Datum: the drone's centre plane, x = 0, and the ground, z = 0.

- Job: join a left and a right landing leg across the body.
- Body: two sliding shoes at x = ±55 hold the bow at z = 298, in saddles 10.3 mm wide. A 3 mm pin through the bow, lying fore and aft, keeps it from shifting sideways; it may rock.
- The legs leave the body through slots from x = 84.5 to 112.
- Skids: 16 mm tubes, axes at x = ±229, z = 12.5. The legs stand on them in 10.3 mm glued bores that lean 24 degrees inward.
- Payload between the legs: out to x = ±75, up to z = 255.
- Load: 225 N up at each foot, with the feet free to slide outward or held, and 67 N of drag fore and aft.
- Wet grass, grit.
- 400 a year.

The worst bending comes when the feet slide. The bow then spreads by some 47 mm a side, and the lever from shoe to foot grows from 174 to 221 mm. The landing load bends the crossbar upright with 225 N x 221 mm = 50 N m, the drag bends it fore and aft with 67 N x 221 mm = 15 N m. Together that is 52 N m, constant between the shoes. The glued bores leave room for a 10 mm tube. With a 0.8 mm wall its section modulus is 49 mm³, so the stress is about 1060 MPa. No aluminium stands that. 42CrMo4, hardened and tempered to a spring's hardness, yields at some 1200 MPa, which leaves 13% away from the pin holes.

Both legs and the crossbar are one tube, so there is no joint where the moment is highest. It is bent soft over a mandrel, 66 degrees at each knee on a 25 mm radius, then hardened in a fixture and painted. The knees fall inside the body's slots.

The 3 mm pin holes lie fore and aft at x = ±55. That puts them at mid-height of the tube, where the vertical load's bending stress is near zero. But the drag's bending is greatest there: 15 N m on 49 mm³ is some 300 MPa, and a hole trebles that at its rim, to 900 MPa. The rim also reaches 1.5 mm above and below mid-height, where the vertical load has some 300 MPa, which the hole doubles. Together that is some 1500 MPa, past yield. One such landing won't bend the bow, but repeated ones can crack it at the holes.

So the wall as drawn is too thin and must grow to 1.2 mm. The section modulus is then 65 mm³, the feet spread by some 33 mm and the lever is 207 mm. That makes 47 N m upright and 14 N m fore and aft, and the rims see 3 x 213 + 2 x 0.3 x 713 = some 1070 MPa. It costs 64 g a bow. The ends are square to the legs and stand on the skids.

The part in FreeCAD (millimetres):

```python
"""Gear bow. A left and a right strut in one tube."""

from math import cos, radians, sin, tan

import FreeCAD as App
import Part
from FreeCAD import Vector

ARM_PLANE = 358  # over the floor
BELLY_SEAM = -60
TRACK = 458
SPLAY = 24
PAD_D = 25
SKID_D = 16
SKID_Z = PAD_D / 2
BOW_D, BOW_WALL, BOW_BEND = 10, 0.8, 25
BOW_Z = ARM_PLANE + BELLY_SEAM
BOW_KNEE = TRACK / 2 - (BOW_Z - SKID_Z) * tan(radians(SPLAY))
STRUT_SOCKET_X = 55
BOW_PIN_D = 3


def bow_path():
    """From one skid over the top to the other. Here z = 0 is the crossbar's axis, 298 over the ground."""
    foot = (TRACK / 2 - SKID_D / 2 * sin(radians(SPLAY)), SKID_Z + SKID_D / 2 * cos(radians(SPLAY)) - BOW_Z)
    bend_x = BOW_KNEE - BOW_BEND * tan(radians((90 - SPLAY) / 2))

    def on_bend(side, angle):
        a = radians(angle)
        return Vector(side * (bend_x + BOW_BEND * cos(a)), 0, BOW_BEND * (sin(a) - 1))

    middle = (90 + SPLAY) / 2
    left = [on_bend(-1, a) for a in (SPLAY, middle, 90)]
    right = [on_bend(1, a) for a in (90, middle, SPLAY)]
    return Part.Wire([
        Part.LineSegment(Vector(-foot[0], 0, foot[1]), left[0]).toShape(),
        Part.Arc(*left).toShape(),
        Part.LineSegment(left[2], right[0]).toShape(),
        Part.Arc(*right).toShape(),
        Part.LineSegment(right[2], Vector(foot[0], 0, foot[1])).toShape(),
    ])


def sweep_circle(path, radius):
    start = path.OrderedEdges[0]
    point = start.valueAt(start.FirstParameter)
    direction = start.tangentAt(start.FirstParameter)
    profile = Part.Wire(Part.Circle(point, direction, radius).toShape())
    return path.makePipeShell([profile], True, False)


path = bow_path()
bow = sweep_circle(path, BOW_D / 2).cut(sweep_circle(path, BOW_D / 2 - BOW_WALL))
for x in (-STRUT_SOCKET_X, STRUT_SOCKET_X):
    bow = bow.cut(Part.makeCylinder(BOW_PIN_D / 2, 2 * BOW_D, Vector(x, -BOW_D, 0), Vector(0, 1, 0)))

result = bow
Part.show(result)
```
